The part holds a zoom camera and pans it between the two cheeks of a sewer camera.

- Datum: the crossing of pan axis and lens axis.
- Cheeks: inner faces 31.5 mm to each side, with bosses 26 mm across that reach 3.5 mm inward. Each holds a bearing, bore 12, from 31.5 to 36.5 mm. A seal ring, bore 12, sits from 27.5 to 31.5 mm.
- Behind the head is a hollow of 49.3 mm radius.
- On one side a gear wheel fits over the last 1 mm of a 12 mm shaft, up to 39 mm out. The camera's wires leave through the other side.
- The cheek on the gear wheel's side has an arc groove for a 3 mm stop pin, at 18.3 mm radius.
- Camera: 30 x 30 x 48 mm, with a lens 7.5 mm long ahead of it. Window: 46 x 4 mm.
- Pan 135° each way, peak torque 1.3 N m.
- IP68 at 5 m, grit. 150 a year.

A body that pans inside a round hollow should itself be a ball. I turn it from 6061 about the pan axis, 48 mm in radius, with both 12 mm trunnions in one piece, so the bearing seats share one setting. That leaves 1.3 mm to the hollow. The lens face and pocket are then milled, and the outside is painted white.

The ball is cut flat 31 mm to each side, and recesses 27 mm across take the cheeks' bosses. Shallow grooves, 2 mm wide and 7 mm apart, ring the outside.

The lens face lies 33 mm out. Behind it come steps for the O-ring, the window and the camera's mounting plate, then a pocket of 32 by 36 mm, 52 deep, for the camera and its wires. Four M2.5 threads outside the O-ring hold the bezel.

One trunnion has a 6 mm bore for the wires and keeps a 3 mm wall. The other stays solid, with two M2 threads for the gear wheel. A hole at 18.3 mm radius takes the stop pin.

The model, in FreeCAD:

```python
"""Head. A ribbed ball between two trunnions; z is the pan axis, the lens looks along x."""

from math import cos, radians, sin, sqrt, tan

import FreeCAD as App
import Part
from FreeCAD import Vector

UP = Vector(0, 0, 1)
DOWN = Vector(0, 0, -1)
REAR = Vector(1, 0, 0)
SIDES = (-1, 1)
PITCH = {2: 0.4, 2.5: 0.45, 3: 0.5, 4: 0.7, 5: 0.8, 6: 1, 8: 1.25}
DRILL_POINT, TIGHT = 140, 0.02  # the stop pin's hole is this much under size
SEAL_GROOVE = 2.1
HEAD_R = 48
HEAD_HALF = 31
RIB_PITCH = 7
CHEEK_Y = 31.5
CHEEK_T = 6
CHEEK_BOSS_D = 26
PAN_TRACK = 4
STOP_R = 18.3
LENS_FACE, WINDOW_SEAT, MODULE_SHELF, MODULE_FLOOR, BEZEL_BOLT_R, MODULE_BOLT_R, WHEEL_BOLT_V = 33, 28.6, 20, -32, 27, 18.8, 3.5


def polar(r, angle):
    return r * cos(radians(angle)), r * sin(radians(angle))


def ring_of(r, count, start=0):
    return [polar(r, start + k * 360 / count) for k in range(count)]


def groove(d, z0, z1, root):
    """A ring groove from diameter d to diameter root."""
    outer = Part.makeCylinder(d / 2, z1 - z0, Vector(0, 0, z0))
    return outer.cut(Part.makeCylinder(root / 2, z1 - z0, Vector(0, 0, z0)))


def bore(way, mouths, d, depth):
    """Round holes, entered from the side `way`."""
    return [Part.makeCylinder(d / 2, depth, mouth, way * -1) for mouth in mouths]


def drill(way, mouths, d, depth):
    point = d / 2 / tan(radians(DRILL_POINT / 2))
    tips = [Part.makeCone(d / 2, 0, point, mouth - way * depth, way * -1) for mouth in mouths]
    return [hole.fuse(tip) for hole, tip in zip(bore(way, mouths, d, depth), tips)]


def tap(way, mouths, m, grip):
    """Blind threads for screws that go in by grip."""
    core, depth = round(m - PITCH[m] + 0.001, 1 if m > 3 else 2), grip + 1.5 * PITCH[m] + 0.1
    return bore(way, mouths, m, depth) + drill(way, mouths, core, depth + 1.5 * PITCH[m] + 0.1)


BEZEL_BOLTS = ring_of(BEZEL_BOLT_R, 4, 45)
TRUNNION_D, TRUNNION_END = 12, CHEEK_Y + CHEEK_T + 1.5

head = Part.makeSphere(HEAD_R)
head = head.common(Part.makeBox(100, 100, 2 * HEAD_HALF, Vector(-50, -50, -HEAD_HALF)))
for k in range(-3, 4):
    z = k * RIB_PITCH
    root = sqrt(HEAD_R ** 2 - (abs(z) + 1) ** 2) - 0.8
    head = head.cut(groove(2 * HEAD_R + 2, z - 1, z + 1, 2 * root))
for s in SIDES:  # room for the cheeks' bosses
    head = head.cut(bore(Vector(0, 0, s), [Vector(0, 0, s * HEAD_HALF)], CHEEK_BOSS_D + 1, HEAD_HALF - CHEEK_Y + PAN_TRACK))
trunnion = Part.makeCylinder(TRUNNION_D / 2, 2 * TRUNNION_END, Vector(0, 0, -TRUNNION_END))
trunnion = trunnion.makeChamfer(0.4, [e for e in trunnion.Edges if isinstance(e.Curve, Part.Circle)])
head = head.fuse(trunnion).removeSplitter()
head = head.cut(Part.makeBox(20, 100, 100, Vector(LENS_FACE, -50, -50)))

# Inside
lens = Vector(LENS_FACE, 0, 0)
head = head.cut(bore(REAR, [lens], 48.4, SEAL_GROOVE))
head = head.cut(bore(REAR, [lens], 46.2, LENS_FACE - WINDOW_SEAT))
head = head.cut(bore(REAR, [lens], 44, LENS_FACE - MODULE_SHELF))
pocket = Part.makeBox(MODULE_SHELF - MODULE_FLOOR, 32, 36, Vector(MODULE_FLOOR, -16, -18))
pocket = pocket.makeFillet(6.2, [e for e in pocket.Edges if e.BoundBox.XLength > 1])
head = head.cut(pocket)
head = head.cut(tap(REAR, [Vector(LENS_FACE, u, v) for u, v in BEZEL_BOLTS], 2.5, 4))
head = head.cut(tap(REAR, [Vector(MODULE_SHELF, s * MODULE_BOLT_R, 0) for s in SIDES], 2.5, 4.5))
head = head.cut(bore(DOWN, [Vector(0, 0, -TRUNNION_END)], 6, TRUNNION_END - 15))
head = head.cut(tap(UP, [Vector(0, s * WHEEL_BOLT_V, TRUNNION_END) for s in SIDES], 2, 3.5))
head = head.cut(drill(UP, [Vector(-STOP_R, 0, HEAD_HALF)], 3 - TIGHT, 7))

result = head.removeSplitter()
Part.show(result)
```
